- Sits at the tail of a walk-behind lifting machine, where it steadies the upper end of the steering kingpin's housing.
- Datum: the kingpin axis, upright.
- The housing is a round of 88 mm that passes through.
- Below lie the flat upper edges of two fore-and-aft frame plates, 25 mm thick, with outer faces 70 mm each side of the axis. Counterweights hang against those outer faces and reach 10 mm above the edges.
- A cross plate closes the tail; its outer face is 113 mm behind the axis.
- Ahead stands a leaning post. Its rear face is 215 mm from the axis at its nearest.
- The steering arm turns 22 mm above the frame plates' edges.
- Side forces from the rear wheels put about 13 kN into the part, in its own plane.
- Painted steelwork, outdoors. 200 a year.

The load lies in the part's plane, so a flat plate does the work: 10 mm S355, laser-cut and welded to the frame plates and the housing.

It is 124 mm wide, which bares 8 mm of each frame plate's upper edge for a 5 mm fillet. At 140 mm, flush with the frame plates, it would leave no ledge for these welds: a bead along the flush edges would stand out and hold the counterweights off. It runs from 214 mm ahead of the kingpin, just clear of the post, to 113 mm behind, flush with the tail.

The 88.4 mm hole lets the housing slide through before welding. That leaves 17.8 mm of plate on each side, the weakest place: 13,000 / (2 x 17.8 x 10) = 37 MPa, about a tenth of the 355 MPa at which S355 yields. At 10 mm thick it also leaves 12 mm under the steering arm.

CAD program (build123d, mm):

```python
"""Tail top."""

from math import cos, radians, tan
from build123d import *

WHEELBASE = 1545
PIVOT, LEAN = (1375, 1240), 15
COLUMN_W = 200
COLUMN_H = 90
SPINE_Y = COLUMN_H / 2
SPINE_T = 25
TAIL_Y, TAIL_X, TAIL_Z, TAIL_T = SPINE_Y + SPINE_T, 1658, (490, 685), 10
HOUSING_D = 88
LEDGE = 8  # bare edge of each frame plate, for a 5 mm fillet inside the counterweights


def column_x(z, face=0):
    """The column's middle (0), front (-1) or rear face (1) at a height."""
    return PIVOT[0] + (z - PIVOT[1]) * tan(radians(LEAN)) + face * COLUMN_W / 2 / cos(radians(LEAN))


def corners(*points):
    """An outline through corners (x, y) or (x, y, radius)."""
    with BuildSketch() as s:
        Polygon(*[p[:2] for p in points], align=None)
        for x, y, *r in points:
            if r:
                fillet(s.vertices().sort_by_distance((x, y, 0))[0], r[0])
    return s.sketch


def oblong(w, h, r=0, centre=(0, 0)):
    return corners(*[(centre[0] + i * w / 2, centre[1] + j * h / 2, *[r] * bool(r)) for i, j in ((-1, -1), (1, -1), (1, 1), (-1, 1))])


def plate(outline, t, holes=(), cuts=()):
    """Flat work from z = 0 to t, with round holes (x, y, d) and other cut-outs."""
    with BuildPart() as p:
        with BuildSketch():
            add(outline)
            for x, y, d in holes:
                with Locations((x, y)):
                    Circle(d / 2, mode=Mode.SUBTRACT)
            for cut in cuts:
                add(cut, mode=Mode.SUBTRACT)
        extrude(amount=t)
    return p.part


front = round(column_x(TAIL_Z[1], 1) + 1)
holes = ()

result = plate(oblong(TAIL_X - front, 2 * (TAIL_Y - LEDGE), centre=((TAIL_X + front) / 2 - WHEELBASE, 0)), TAIL_T, [(0, 0, HOUSING_D + 0.4), *holes])
```
